This is the middle housing of a 40 mm square servo motor; it holds the stator and joins two end brackets 24 mm apart. Measure from the shaft axis and the front joint face. The front bracket enters with a 34.99 mm spigot and the rear one with 36.99 mm, each 1.5 mm long. The stator is 36.04 mm in diameter (+0/-0.07), and its coated ends lie 5.7 and 22.2 mm back. It has a tab 2 mm wide reaching 18.9 mm from the axis at 135°. Two M3 screws pass at 135° and 315°, and two M4 cap heads, 7 mm across, must pass at 45° and 225°, all on a 46 mm circle. A 1.5 mm earthing pin enters each end by 4 mm at (-17.8, 11.4). A cable gasket seals on the -x side. Peak torque is 0.36 N m and the housing reaches 90 °C. We need 20,000 a year.

The section is the same from end to end, so I extrude it in 6063-T6, saw it and bore it. The profile gives the flat side for the gasket, the two corner reliefs of 3.7 mm radius and a 2.3 mm groove for the stator's tab, which holds the angle within half a degree.

The 34.2 mm extruded bore leaves stock for three turned seats: 35 mm in front, 36 mm for the stator and 37 mm behind. The step from 36 to 35 mm is the stator's stop. Because the seats grow toward the rear, the stator enters from there.

At the reliefs the wall is 1.3 mm round the stator and 0.8 mm at the rear seat. A heavy shrink fit would overload it, so the seat is 36 H7, at most 0.04 mm tight, and retaining compound carries the torque. The M3 holes are 3.4 mm, and the pin holes are 4.3 mm deep.

CAD program (build123d, mm):

```python
"""Frame. The origin lies on the shaft axis at the front joint face, with z toward the front.

FRAME_Z and CORE_Z (the front end of the stator's bare iron) count from the motor's mounting face, 7.5 mm ahead of that joint face.
"""

import math
from build123d import *

FLANGE = 40
CORNER_R = 1
BOLT_CIRCLE = 46
MOUNT_ANGLES = (45, 225)
TIE_ANGLES = (135, 315)
RELIEF_R = 3.7  # room for an M4 cap head
RELIEF_EDGE_R = 2.2
DRAFT = 1
LEAD = 0.3  # lead-in chamfers
M3_CLEAR = 3.4
FRONT_L = 7.5
FRONT_SPIGOT_D = 35
FRAME_L = 24
EXTRUDED_BORE = 34.2
STATOR_SEAT_D = 36  # H7, shrunk on the stack at 160 C over retaining compound
STATOR_KEY_ANGLE, GROOVE_W, GROOVE_REACH, GROOVE_R = 135, 2.3, 19.2, 0.5  # extruded groove that clocks the stack by its tab
SPRING_PIN_POINT, SPRING_PIN_DEPTH = (-17.8, 11.4), 4.3  # a pin across each joint face clocks the bracket and carries earth
SPRING_PIN_D = 1.5
REAR_SPIGOT_D, REAR_SPIGOT_H = 37, 1.5
CORE_Z = -13.4
COAT_T = 0.2
FRAME_Z = -FRONT_L


def polar(r, angle):
    return (r * math.cos(math.radians(angle)), r * math.sin(math.radians(angle)))


def swung(point, angle):
    """A point of the plane, turned about the origin."""
    c, s = polar(1, angle)
    return (point[0] * c - point[1] * s, point[0] * s + point[1] * c)


def lean(depth, angle=DRAFT):
    return depth * math.tan(math.radians(angle))


TIE_POINTS = [polar(BOLT_CIRCLE / 2, a) for a in TIE_ANGLES]


def outline(corners, plane=Plane.XY):
    """A closed outline through (x, y) or (x, y, corner radius)."""
    with BuildSketch() as flat:
        Polygon(*[c[:2] for c in corners], align=None)
        for c in corners:
            if len(c) > 2 and c[2]:
                fillet(flat.vertices().sort_by_distance((c[0], c[1], 0))[0], c[2])
    face = flat.sketch.face()
    return plane * (face if face.normal_at().Z > 0 else -face)


def half_section(corners):
    """An outline of (radius, z) to revolve about z."""
    return outline(corners, Plane.XZ)


def housing_corners(reliefs, inset=0):
    """The square housing section, with the corners at these angles relieved for a screw head."""
    half, wall = FLANGE / 2 - inset, polar(BOLT_CIRCLE / 2, 45)[0] - RELIEF_R - inset
    relieved = [(half, wall, RELIEF_EDGE_R - inset), (wall, wall, RELIEF_R + inset), (wall, half, RELIEF_EDGE_R - inset)]
    return [(*swung(c, a - 45), c[2]) for a in (45, 135, 225, 315) for c in (relieved if a in reliefs else [(half, half, CORNER_R - inset)])]


def housing_section(reliefs, z=0, below_parting=0):
    return outline(housing_corners(reliefs, lean(below_parting)), Plane.XY.offset(z))


def keyed_circle(diameter, wide, reach):
    """A circle with the stack's tab, or the frame's groove for it."""
    tab = outline([(*swung((x, y * wide / 2), STATOR_KEY_ANGLE), r) for x, y, r in ((0, -1, 0), (reach, -1, GROOVE_R), (reach, 1, GROOVE_R), (0, 1, 0))])
    with BuildSketch() as keyed:
        Circle(diameter / 2)
        add(tab)
    return keyed.sketch


def frame_bore():
    """(radius, z) from the rear face to the front one: spigot seat, stator seat and its shoulder, spigot seat."""
    rear, seat, front = REAR_SPIGOT_D / 2, STATOR_SEAT_D / 2, FRONT_SPIGOT_D / 2
    step, shoulder = -FRAME_L + REAR_SPIGOT_H + 0.2, CORE_Z + COAT_T - FRAME_Z
    return [(rear + 0.2, -FRAME_L), (rear, -FRAME_L + 0.2), (rear, step), (seat + LEAD, step), (seat, step + LEAD),
            (seat, shoulder), (front, shoulder), (front, -LEAD), (front + LEAD, 0)]


cored = keyed_circle(EXTRUDED_BORE, GROOVE_W, GROOVE_REACH)
with BuildPart() as frame:
    extrude(housing_section(MOUNT_ANGLES), amount=-FRAME_L)
    extrude(cored, amount=-FRAME_L, mode=Mode.SUBTRACT)
    revolve(half_section([(0, -FRAME_L), *frame_bore(), (0, 0)]), Axis.Z, mode=Mode.SUBTRACT)
    with Locations(*TIE_POINTS):
        Hole(M3_CLEAR / 2)
    with Locations((*SPRING_PIN_POINT, 0), (*SPRING_PIN_POINT, -FRAME_L)):
        Cylinder(SPRING_PIN_D / 2, 2 * SPRING_PIN_DEPTH, mode=Mode.SUBTRACT)

result = frame.part
```
